A guided air cylinder has to hang from a robot's tool face, 48 mm away from it so that a clamp fits alongside. Origin: centre of the tool face, z outward.

- Tool face: 63 mm across, with a 31.5 mm recess 6.5 mm deep, four M6 threads on a 50 mm circle from 45°, and a 6 mm pin on that circle at −90°, standing out 5.5 mm.
- Cylinder: flat face at z = 48, with M5 threads 10 mm deep at (0, ±24) and (−30, ±24).
- A hose post with an M5 stud, 7 mm long, points back towards the robot from (−10, 37).
- The robot side is bolted up first, the cylinder second, both with ordinary keys.
- Peak load: 28 N m in any direction.
- Needed: 2,000 a year.

Two bolt patterns, 48 mm apart, both need room for keys. A spool does this: two flanges on a slim neck, turned from 6061-T6 bar, drilled from both ends and anodised.

The robot-side flange is 63 mm across and 8 mm thick, with a 4 mm pilot for the recess. The other is 90 mm across, because the farthest cylinder screw lies 38.4 mm out and its head needs another 4.3 mm. Four 11 mm holes in it let the M6 screws and their key through.

The M5 screws go in from the side, between the flanges. Above the M6 heads 26 mm remain, and an M5 × 16 is 21 mm long with its head.

The neck is 38 mm. The nearest M5 heads start 19.75 mm from the axis, so it could hardly be thicker. With a 22 mm bore to save mass, 28 N m gives 28,000 / 4,780 = 6 MPa. An M5 thread in the large flange takes the hose post.

The model, in OpenSCAD:

```openscad
// Gripper adapter. Here the tool face lies at z = 100, and the cylinder's face at z = 148.

$fn = 96;

TOOL_FACE = 100;
PILOT_PLAY = 0.04;
DOWEL_PLAY = 0.03;
LEAD = 0.5;
CLEAR_M5 = 5.5;
CLEAR_M6 = 6.6;
HEAD_M6 = 10;  // ISO 4762
ISO_PILOT = 63;
ISO_RECESS = 31.5;
ISO_R = 25;
ADAPTER_NECK = 38;
ADAPTER_BORE = 22;
ADAPTER_FOOT = 90;
ADAPTER_FLANGE = 8;
SLIDE_TOP = 148;
ADAPTER_POST = [-10, 37];
SLIDE_SCREWS = [for (x = [0, -30], y = [-24, 24]) [x, y]];
eps = 0.01;

module ring(r, count, phase = 0) {
    for (k = [0 : count - 1])
        rotate(phase + 360 * k / count)
            translate([r, 0]) children();
}

// Goes through the flange whose lower face lies at z.
module flange_hole(d, z) {
    translate([0, 0, z - 0.5])
        cylinder(d = d, h = ADAPTER_FLANGE + 1);
}

module adapter_profile() {
    pilot = (ISO_RECESS - PILOT_PLAY) / 2;
    top = TOOL_FACE - 4;
    bore = ADAPTER_BORE / 2;
    z0 = TOOL_FACE + ADAPTER_FLANGE;
    z1 = SLIDE_TOP - ADAPTER_FLANGE;
    polygon([
        [bore, top],
        [pilot - LEAD, top], [pilot, top + LEAD],
        [pilot, TOOL_FACE],
        [ISO_PILOT / 2 - LEAD, TOOL_FACE], [ISO_PILOT / 2, TOOL_FACE + LEAD],
        [ISO_PILOT / 2, z0],
        [ADAPTER_NECK / 2, z0],
        [ADAPTER_NECK / 2, z1],
        [ADAPTER_FOOT / 2, z1],
        [ADAPTER_FOOT / 2, SLIDE_TOP - LEAD], [ADAPTER_FOOT / 2 - LEAD, SLIDE_TOP],
        [bore, SLIDE_TOP]
    ]);
}

module adapter_holes() {
    foot = SLIDE_TOP - ADAPTER_FLANGE;

    // Tool flange: screws and dowel
    ring(ISO_R, 4, 45) flange_hole(CLEAR_M6, TOOL_FACE);
    translate([0, -ISO_R]) flange_hole(6 + DOWEL_PLAY, TOOL_FACE);

    // Foot: passages for the screw heads, slide screws and the M5 thread of the post
    ring(ISO_R, 4, 45) flange_hole(HEAD_M6 + 1, foot);
    for (p = SLIDE_SCREWS)
        translate(p) flange_hole(CLEAR_M5, foot);
    translate(ADAPTER_POST) flange_hole(5, foot);
}

difference() {
    rotate_extrude($fn = 192) adapter_profile();
    adapter_holes();
}
```
